- Closes a foundry opening in the top of a hollow robot arm for good, against dust.
- The opening is Ø30.0, through 9 mm of cast aluminium (yield 165 MPa), with a 0.5 mm chamfer. Around it is a flat spot face, Ø37 and 1 mm deep.
- Only the outside can be reached. Nothing may stick out into the arm's room.
- The arm accelerates at about 11 m/s², two shifts a day, at 5 to 40 °C.
- The top stays in view.
- 300 a year.

Nobody has to open this again, so a press fit replaces thread, sealant and screws. The plug is turned from 6061 bar. Being aluminium like the arm, it keeps its fit as the temperature changes.

The shank is 0.07 mm over the hole. That gives about 70,000 x 0.07/(2 x 30) = 82 MPa of hoop stress at the hole, or some 140 MPa equivalent, under the casting's 165. The plug weighs about 30 g, so the arm's motion pulls at it with only 0.3 N.

The full diameter is 7 mm long. A short taper to Ø29 below it starts the plug straight, and the end stops at 8.5, inside the 9 mm wall. A Ø36 head, 5 high, lands in the spot face, sets the depth and hides the edge of the hole.

The part in CadQuery (millimetres):

```python
"""Core plug."""

import cadquery as cq

LEAD_IN = 0.5
PLUG_HEAD = 36
PLUG_H = 5
PLUG_HOLE = 30
PLUG_TIGHT = 0.07


def turned(profile):
    """A solid of revolution from its half section, as (radius, z)."""
    return cq.Workplane("XZ").polyline(profile).close().revolve(360, (0, 0), (0, 1))


PLUG_PROFILE = [
    (0, PLUG_H),
    (PLUG_HEAD / 2 - LEAD_IN, PLUG_H),
    (PLUG_HEAD / 2, PLUG_H - LEAD_IN),
    (PLUG_HEAD / 2, 0),
    ((PLUG_HOLE + PLUG_TIGHT) / 2, 0),
    ((PLUG_HOLE + PLUG_TIGHT) / 2, -7),
    (PLUG_HOLE / 2 - LEAD_IN, -8.5),
    (0, -8.5),
]

result = turned(PLUG_PROFILE)
```
